A kitchen machine is lifted off its table for cleaning, and this piece stays behind to hold it next time. Datum: the plate's centre, on the table.

- The buyer fixes it to a wooden top with two 5 mm countersunk wood screws.
- It holds an M10 × 25 hexagon bolt upright at the centre, head down (16 mm across flats, 6.4 mm high), and keeps it from turning. A wing nut pulls on the bolt with 1 kN.
- The machine's base covers it. The base's underside is 11 mm above the table and must not be touched, so that its rim is drawn onto the table.
- Two ribs run front to rear under the base, 106 mm apart inside, and reach down to 6 mm above the table. The plate lines the machine up between them.
- If the nut is slack, it must stop a twist of 29 N m.
- 1,500 a year.

I make it a gravity die casting in A356, because pegs, boss and bolt pocket then come from one die.

The plate is 110 × 70 × 5 mm, which passes 1 mm under the ribs. A central boss rises to 10.5 mm, half a millimetre short of the base. It gives room for a hexagonal pocket 7 mm deep and 17.2 mm across flats, which sinks the bolt's head and holds it.

The wood screws sit 35 mm either side of the bolt. Each carries 500 N, and at the boss's edge, 20 mm away, the plate bends with 500 × 20 / 292 = 34 MPa.

Four 7 mm pegs, 98 mm apart across and 58 mm front to rear, stand half a millimetre inside the ribs. Against a twist two opposite pegs bear, with 29,000 / 58 = 500 N each. About 3 mm up the peg that is some 45 MPa.

The part in OpenSCAD (millimetres):

```openscad
/* Mounting plate. */

$fn = 96;

DRAFT = 2;
STOCK = 1;  // left on cast faces that are machined
CAST_PLAY = 0.5;  // room beside cast faces that are not machined
FLOOR_Z = 16;
BASE_WALL = 5;
RECESS_Z = FLOOR_Z - BASE_WALL;
PLATE_W = 110;
PLATE_L = 70;
PLATE_T = 5;
PLATE_BOSS_D = 30;
PLATE_TOP = RECESS_Z - CAST_PLAY;  // boss and pegs stop short of the base, so that the wing nut draws its rim onto the table
PEG_D = 7;
PEG_PITCH = [98, 58];
TABLE_SCREW_PITCH = 70;
WOOD_SCREW_HEAD = 10;
STUD_HEAD = 7;
cast = false;

CORNER_R = 5;
BOSS_DRAFT = 10;
BOSS_FILLET = 3;
eps = 0.01;

module plate() {
    hull()
        for (x = [-1, 1], y = [-1, 1])
            translate([x * (PLATE_W / 2 - CORNER_R), y * (PLATE_L / 2 - CORNER_R), 0])
                cylinder(h = PLATE_T, r1 = CORNER_R, r2 = CORNER_R - PLATE_T * tan(DRAFT));
}

module boss() {
    top = PLATE_TOP + (cast ? STOCK : 0);
    top_r = PLATE_BOSS_D / 2 - (top - PLATE_T) * tan(BOSS_DRAFT);
    fillet_x = PLATE_BOSS_D / 2 + BOSS_FILLET * tan(45 - BOSS_DRAFT / 2);
    steps = 24;

    rotate_extrude()
        polygon(concat(
            [[0, PLATE_T - eps], [fillet_x, PLATE_T - eps]],
            // foot of the boss
            [for (i = [0:steps])
                let (a = 270 - i * (90 - BOSS_DRAFT) / steps)
                [fillet_x + BOSS_FILLET * cos(a), PLATE_T + BOSS_FILLET * (1 + sin(a))]],
            [[top_r, top], [0, top]]
        ));
}

module pegs() {
    h = PLATE_TOP - PLATE_T - 0.2;
    for (x = [-1, 1], y = [-1, 1])
        translate([x * PEG_PITCH[0] / 2, y * PEG_PITCH[1] / 2, PLATE_T - eps])
            cylinder(h = h + eps, r1 = PEG_D / 2 + eps * tan(DRAFT), r2 = PEG_D / 2 - h * tan(DRAFT));
}

// pocket for the head of an M10 hexagon bolt, 16 across flats
module pocket() {
    translate([0, 0, -eps])
        cylinder(
            h = STUD_HEAD + eps,
            r1 = (17.2 / 2 + eps * tan(DRAFT)) / cos(30),
            r2 = (17.2 / 2 - STUD_HEAD * tan(DRAFT)) / cos(30),
            $fn = 6
        );
}

module csk_hole(d, head_d) {
    translate([0, 0, -eps])
        cylinder(h = PLATE_T + eps, d = d);
    translate([0, 0, PLATE_T - head_d / 2])
        cylinder(h = head_d / 2 + eps, r1 = 0, r2 = head_d / 2 + eps);
}

difference() {
    union() {
        plate();
        boss();
        pegs();
    }

    pocket();

    if (!cast) {
        translate([0, 0, -eps])
            cylinder(h = PLATE_TOP + 2 * eps, d = 10.5);
        for (x = [-TABLE_SCREW_PITCH / 2, TABLE_SCREW_PITCH / 2])
            translate([x, 0, 0])
                csk_hole(5.5, WOOD_SCREW_HEAD);  // for two 5 mm wood screws into the table
    }
}
```
